- Upper half of a toy-sized robot's left arm, between a turning shoulder hub and a fixed forearm. 30 needed a year.
- Datum: hub's outer face at the shoulder axis; y up along the arm, x to the rear, z outward.
- Hub: face 15 x 17.7, to be covered. From it stands a peg 12.5 (x) by 8 (y), 6.4 high, with a pilot in its rear end at z 3.8 for a 2 x 8 screw, head 3.8 across. The arm must come off again without play when refitted.
- Forearm: 23 deep and 10 thick, starting at y -11.1. A flat peg, 11 x 4.8, joins it for good; the peg reaches up to y -5.5, centred at z 4.2.
- Load: 30 N inward at the forearm's tip, y -39.6.
- Handled by pupils, indoors.

Two sockets have to fit in one small block without meeting. The block is 21 deep, 20 long and 8.4 thick, with chamfered and blended edges. It reaches from y 9.5 to -10.5 and so covers the hub.

The hub's socket is 6.8 deep and leaves 1.6 mm of outer wall. Its play is shifted forward: the rear wall touches the peg, and the screw draws the two together, so the joint has no rattle fore and aft. The screw head sinks into the rear edge, with 2 mm of plastic under it. When the tip is pushed in, the arm levers on the hub's lower edge and loads the screw with about 100 N, or 25 MPa on that wall.

The lower socket takes the flat peg 5 mm deep, with 0.2 mm all round for glue.

Solid PLA, printed on the outer face, leaves the hub's socket open upward; the lower one is bridged.

The model, in CadQuery:

```python
"""Left upper arm. z = 0 on the hub, y up along the arm, x toward the back, the origin on the hub's peg."""

import cadquery as cq

PLAY = 0.2
LEAD_IN = 0.5
SMALL_SCREW_D = 2
UPPER_D, UPPER_L, UPPER_T, UPPER_TOP = 21, 20, 8.4, 9.5  # UPPER_TOP: above the axis
ARM_CHAMFER, ARM_BLEND = 0.7, 1
PEG_W, PEG_H, PEG_L = 12.5, 8, 6.4
ARM_SCREW_AT = 3.8
ARM_SCREW_GRIP = 2
ARM_SCREW_BORE = 4.4
ELBOW_W = 11
ELBOW_T = 4.8
ELBOW_UP = 5
GLUE_GAP = 0.2
ON_FLOOR = (True, True, False)


def arm_screw_seat(side, grip):
    """On the arm screw's axis, grip behind the peg, z toward the back; in the upper arm's coordinates."""
    return cq.Workplane(
        cq.Plane(origin=(side * (PEG_W / 2 + grip), 0, ARM_SCREW_AT), xDir=(0, 0, -side), normal=(side, 0, 0))
    )


def arm_block(deep, long, thick):
    """A block with all its edges chamfered and blended, centred on the origin."""
    blank = (
        cq.Workplane("XY")
        .box(deep - 2 * ARM_BLEND, long - 2 * ARM_BLEND, thick - 2 * ARM_BLEND)
        .edges()
        .chamfer(ARM_CHAMFER)
    )
    return blank.union(blank.shell(ARM_BLEND))


outside = arm_block(UPPER_D, UPPER_L, UPPER_T)
elbow = cq.Workplane("XZ", origin=(0, UPPER_TOP - UPPER_L, UPPER_T / 2))

# socket, whose rear wall the screw draws onto the hub's peg
socket = (
    cq.Workplane("XY")
    .box(PEG_W + 2 * PLAY, PEG_H + 2 * PLAY, PEG_L + 2 * PLAY, centered=ON_FLOOR)
    .translate((-PLAY, 0, 0))
)
arm = outside.translate((0, UPPER_TOP - UPPER_L / 2, UPPER_T / 2)).cut(socket)
arm = arm.newObject(arm.faces("<Z").val().innerWires()[0].Edges()).chamfer(LEAD_IN)

rear_wall = (UPPER_D - PEG_W) / 2
arm = arm.copyWorkplane(arm_screw_seat(1, rear_wall)).cboreHole(
    SMALL_SCREW_D + 2 * PLAY, ARM_SCREW_BORE, rear_wall - ARM_SCREW_GRIP, UPPER_D / 2
)

# socket for the elbow peg
arm = (
    arm.copyWorkplane(elbow)
    .rect(ELBOW_W + 2 * GLUE_GAP, ELBOW_T + 2 * GLUE_GAP)
    .cutBlind(-ELBOW_UP)
)

result = arm
```
